Between a robot's tool changer and its vacuum gripper sits one plate, which must locate the gripper repeatably. Put the datum on the changer's axis. The changer's round foot, 200 mm across, has four M12 threads, 26 mm deep, on a circle of 160 mm at 60°, 120°, 240° and 300°, and two pin holes of 8 mm, 11 mm deep, on the same circle at 0° and 180°. Below run two slotted beams, 40 mm wide, centred 150 mm to either side along the 0° line and square to it; they take M8 slot nuts anywhere along their length. Gripper and blank weigh 70 kg and are swung at up to 2 g, so 1.4 kN. The air is oily. 1,500 plates a year.

A flat rectangle of 350 × 260 covers the changer's foot and reaches 5 past the beams' outer sides. The M8 holes stand at ±150 and ±105, outside the foot, so that their heads can be reached from above. The M12 heads go underneath, between the beams.

Strength asks little: 700 N per beam, 110 mm from the M12 screws, on a net section of 233 × 15 is 9 MPa. The 15 mm serve stiffness, and give the two locating pins 11 and 9 mm of grip.

One pin is round, in a hole of 8. The other has a relieved head on a 6 mm shank, so its hole is 6; it fixes the angle and forgives small errors in the pins' spacing.

The plate is 6061-T6, to save payload. A laser cuts it, a router breaks its edges, the holes are drilled and reamed in a jig, and it is anodised.

The model, in OpenSCAD:

```openscad
// Adapter plate.

$fn = 96;

EDGE_BREAK = 0.5;
DOWEL = 8;
DIAMOND_SHANK = 6;
CLEAR_8 = 9;
CLEAR_12 = 13.5;

FLANGE_CIRCLE = 160;
ADAPTER = 15;
BEAM_X = 150;

ADAPTER_SCREWS = [for (x = [-BEAM_X, BEAM_X], y = [-105, 105]) [x, y]];
CHANGER_SCREWS = [for (a = [60, 120, 240, 300]) polar(FLANGE_CIRCLE / 2, a)];
CHANGER_DOWELS = [for (a = [0, 180]) polar(FLANGE_CIRCLE / 2, a)];
ADAPTER_PLATE = [2 * (BEAM_X + 25), 260];
CORNER = 15;

eps = 0.1;

function polar(r, angle) = [r * cos(angle), r * sin(angle)];

// Both edges of a plate that is too large to tumble.
module plate(size, r, thickness) {
    hull()
        for (x = [-1, 1], y = [-1, 1])
            translate([x * (size.x / 2 - r), y * (size.y / 2 - r), 0]) {
                cylinder(h = thickness, r = r - EDGE_BREAK);
                translate([0, 0, EDGE_BREAK])
                    cylinder(h = thickness - 2 * EDGE_BREAK, r = r);
            }
}

module holes(d, spots) {
    for (spot = spots)
        translate([spot.x, spot.y, -eps])
            cylinder(h = ADAPTER + 2 * eps, d = d);
}

difference() {
    plate(ADAPTER_PLATE, CORNER, ADAPTER);
    holes(CLEAR_12, CHANGER_SCREWS);
    holes(CLEAR_8, ADAPTER_SCREWS);
    holes(DOWEL, [CHANGER_DOWELS[0]]);
    holes(DIAMOND_SHANK, [CHANGER_DOWELS[1]]);
}
```
